A child-size kart gets a handlebar with two forward-pointing grips, joined behind. One is built each year.

Datum: midway between the two points where a 19 mm support yoke meets the grips; x right, y forward in the bar's plane.

- Yoke joints at x = ±73, y = 0.
- The grips spread forward by 7.5° each.
- A brake lever with a clamp for 22.2 mm bar goes on the left grip, 62 mm ahead of the joint.
- A short 22.2 mm stub for a throttle joins the right grip from inside, 54 mm ahead of the joint.
- Plastic plugs close the open ends.
- Load: a 200 N pull at the end of a grip, in any direction.
- Room: 220 mm wide, and from y = −100 to 90.

The lever's clamp sets the diameter: 22.2 mm. The wall is mine to choose. A 200 N pull at the tip acts 72 mm from the yoke, which makes 14.4 N·m. A 1.5 mm wall gives a modulus of 473 mm³ and a stress of 30 MPa, far below the 235 MPa of this steel.

I make the bar as a single tube with two bends of 82.5°, not as grips welded to a cross piece. That leaves no joint at the corners and only the yoke and the stub to weld. The yoke's welds lie 78 mm from the corners, under the hands, so they must be dressed smooth. The bend radius of 42 mm is nearly twice the diameter, and leaves 52 mm of straight tube between the bends.

Each grip is 150 mm long from its corner, so it ends 10 mm past the middle of the lever's clamp. Nothing is cut into the bar itself; yoke and stub are notched to fit its round surface.

The model, in CadQuery:

```python
"""Handlebar. The origin is midway between the corners where the middle lines of grips and cross piece meet, 77.3 mm behind the brief's datum."""

import math
import cadquery as cq

LEFT, RIGHT = -1, 1
TUBE_WALL = 1.5
BAR_D = 22.2
BAR_CORNER_X = 63
BAR_ARM = 150
BAR_SPLAY = 7.5
BAR_R = 42


def bar_arm(side, along):
    """A place on an arm of the handlebar, in the handlebar's plane; y runs along the arm."""
    splay = math.radians(BAR_SPLAY)
    return (side * (BAR_CORNER_X + along * math.sin(splay)), along * math.cos(splay))


# distance from a corner to the ends of its bend
setback = BAR_R * math.tan(math.radians(90 - BAR_SPLAY) / 2)

path = (
    cq.Workplane("XY")
    .moveTo(*bar_arm(LEFT, BAR_ARM))
    .lineTo(*bar_arm(LEFT, setback))
    .tangentArcPoint((LEFT * (BAR_CORNER_X - setback), 0), relative=False)
    .lineTo(RIGHT * (BAR_CORNER_X - setback), 0)
    .tangentArcPoint(bar_arm(RIGHT, setback), relative=False)
    .lineTo(*bar_arm(RIGHT, BAR_ARM))
)

start = cq.Vector(*bar_arm(LEFT, BAR_ARM), 0)
corner = cq.Vector(*bar_arm(LEFT, 0), 0)

result = (
    cq.Workplane(cq.Plane(origin=start, xDir=(0, 0, 1), normal=corner - start))
    .circle(BAR_D / 2)
    .circle(BAR_D / 2 - TUBE_WALL)
    .sweep(path)
)
```
